A shallow ABS tray slides under a table top and can be pulled out to either side. Two of these guides carry it, one along each edge. Datum: the board's underside, on the tray's centre line.

- The tray is 277 mm wide. Its rim is 17 mm deep, and ribs stand 3.5 mm above it to stop the tray tipping. Its tubs hang down inside a width of 243 mm.
- The board is 432 mm wide in the direction of travel. Three 4.2 mm screws with 8 mm heads hold each guide, 151 mm from the centre line, at mid-width and 160 mm either way. They are driven from below.
- A support arm begins 161 mm from the centre line.
- With the tray pulled out and 2 kg in its front, the end of each guide carries about 18 N.
- Wiped with disinfectant; must run quietly without grease.
- 4,000 a year.

The guide has the same section all along, so it is extruded HDPE, sawn to 400 mm and drilled. That ends it 16 mm inside the board's edges.

The section is a Z with 2.5 mm walls. The lower lip points inward and carries the tray's rim. The upper flange points outward, so a screwdriver reaches the screws past the tray. It ends 158 mm from the centre line, 3 mm short of the arm.

The upright webs leave 279 mm between them, or 1 mm on each side of the tray. At 24 mm high, the guide leaves 21.5 mm between lip and board for the tray's 20.5 mm. That 1 mm is all the tray can tip before its ribs touch the board.

The rim rests close to the web, so the lip hardly bends. The 18 N works mostly on the flange, at about 5 MPa near the end screw. The 5 mm holes let the guides be set parallel.

The guide is HDPE because it must run quietly without grease. The tray is ABS, and ABS sliding dry on ABS sticks and squeaks. HDPE is waxy and slides quietly on ABS, and disinfectant doesn't harm it. The 5 MPa is about a fifth of HDPE's yield strength of some 25 MPa.

The part in CadQuery (millimetres):

```python
"""Drawer guide, extruded in HDPE: in ABS it would squeak against the ABS tray.

z = 0 is the board's underside. x = 0 is the web's outer face, 142 mm from the
tray's centre line, and +x points away from the tray.
"""

import cadquery as cq

WALL = 2.5
GUIDE_L = 400
GUIDE_H = 24
GUIDE_LIP = 18
GUIDE_BRIM = 16
GUIDE_SCREW_X, GUIDE_SCREW_YS, GUIDE_CLEAR = 9, (-160, 0, 160), 5
BEND_R = 0.5  # inside radius of the bends


def edge_at(x, z):
    """Selects the long edge that runs through (x, z) of the section."""
    return cq.selectors.NearestToPointSelector((x, 0, z))


guide = (
    cq.Workplane("XZ")
    .polyline(
        [
            (-GUIDE_LIP, -GUIDE_H),
            (0, -GUIDE_H),
            (0, -WALL),
            (GUIDE_BRIM, -WALL),
            (GUIDE_BRIM, 0),
            (-WALL, 0),
            (-WALL, WALL - GUIDE_H),
            (-GUIDE_LIP, WALL - GUIDE_H),
        ]
    )
    .close()
    .extrude(GUIDE_L / 2, both=True)
)

# inside and outside of the two bends
guide = guide.edges(edge_at(0, -WALL) + edge_at(-WALL, WALL - GUIDE_H)).fillet(BEND_R)
guide = guide.edges(edge_at(-WALL, 0) + edge_at(0, -GUIDE_H)).fillet(BEND_R + WALL)

result = (
    guide.copyWorkplane(cq.Workplane("XY"))
    .pushPoints([(GUIDE_SCREW_X, y) for y in GUIDE_SCREW_YS])
    .hole(GUIDE_CLEAR)
)
```
